A cover for the end of a robot arm's joint, where it hides a circuit board and its plugs. It is the blue accent that people notice on the arm.

- The joint's round housing ends in a flat face, 146 mm across. Take this face as zero.
- Three standoffs, tapped M3, end 25 mm above it, on an 80 mm circle.
- A cable loops over the board up to 23 mm above the face, within 60 mm of the axis.
- It must come off with a hex key for service, and no screw may pull on the housing's rim.
- It takes knocks from hands and boxes, and has no other load.
- 200 a year: 100 in blue, and 100 in grey for the arm's other joint of this size.

A shallow round cover at 200 a year suits thermoforming: one simple former, and ABS in both colours that needs no paint.

The wall is 2.5 mm. The rim is 146 mm across, to match the housing, and the side leans in 3° so that the cap leaves its former. The upper edge is rounded 12 mm, which keeps the sheet from thinning at a sharp corner and leaves nothing to catch on.

The inside of the top rests on the three standoffs, 25 mm above the housing's face, so the cable loop has 2 mm to spare. The rim ends 0.5 mm short of the housing, so that the screws clamp the top against metal, and don't bend the cap by pulling its rim down. The trimmed edge of a formed cap is only true to about 0.3 mm either way, so 0.2 mm of the gap stays open under the longest rim. With a gap of 0.15 mm, that rim would be 0.15 mm too long and take the screws' pull. Three 3.4 mm holes on the 80 mm circle take M3 screws.

The model, in FreeCAD:

```python
"""Shoulder cap. Z runs along the joint from its far end, so the housing's flat face, the brief's zero, lies at z = 168."""

import math
import FreeCAD as App
import Part
from FreeCAD import Vector


def polar(radius, angle):
    return radius * math.cos(math.radians(angle)), radius * math.sin(math.radians(angle))


def circle_of(d, count, start=0):
    return [polar(d / 2, start + 360 * k / count) for k in range(count)]


DRAFT = 3  # on all thermoformed walls
LEAN = math.tan(math.radians(DRAFT))
RIM_GAP = 0.5  # open gap between the rim and the housing; the trimmed edge is true to 0.3 either way
CLEAR = {3: 3.4}  # ISO 273 medium
SHOULDER = {"barrel": 146, "length": 168, "cap": 40, "can_end": 123, "posts": 80}
BRAKE_FLANGE = 3
STANDOFF = 25
DRIVE_T = 2
CAP_WALL = 2.5


def bore(shape, d, z0, z1, at):
    return shape.cut([Part.makeCylinder(d / 2, z1 - z0, Vector(x, y, z0)) for x, y in at])


def drive_z(j):
    return j["can_end"] + BRAKE_FLANGE + STANDOFF


def cap_skin(j, wall=0, below=0, round_by=12):
    top, low = drive_z(j) + DRIVE_T + j["cap"] + CAP_WALL, j["length"] + RIM_GAP
    radius = j["barrel"] / 2 - wall
    z0, z1 = low - below, top - wall
    dome = Part.makeCone(radius + below * LEAN, radius - (z1 - low) * LEAN, z1 - z0, Vector(0, 0, z0))
    rim = [e for e in dome.Edges if abs(e.CenterOfMass.z - z1) < 0.01]
    return dome.makeFillet(round_by - wall, rim)


j = SHOULDER

cap = cap_skin(j).cut(cap_skin(j, CAP_WALL, 5))
cap = bore(cap, CLEAR[3], j["length"], 200, circle_of(j["posts"], 3, 60))

result = cap
Part.show(result)
```
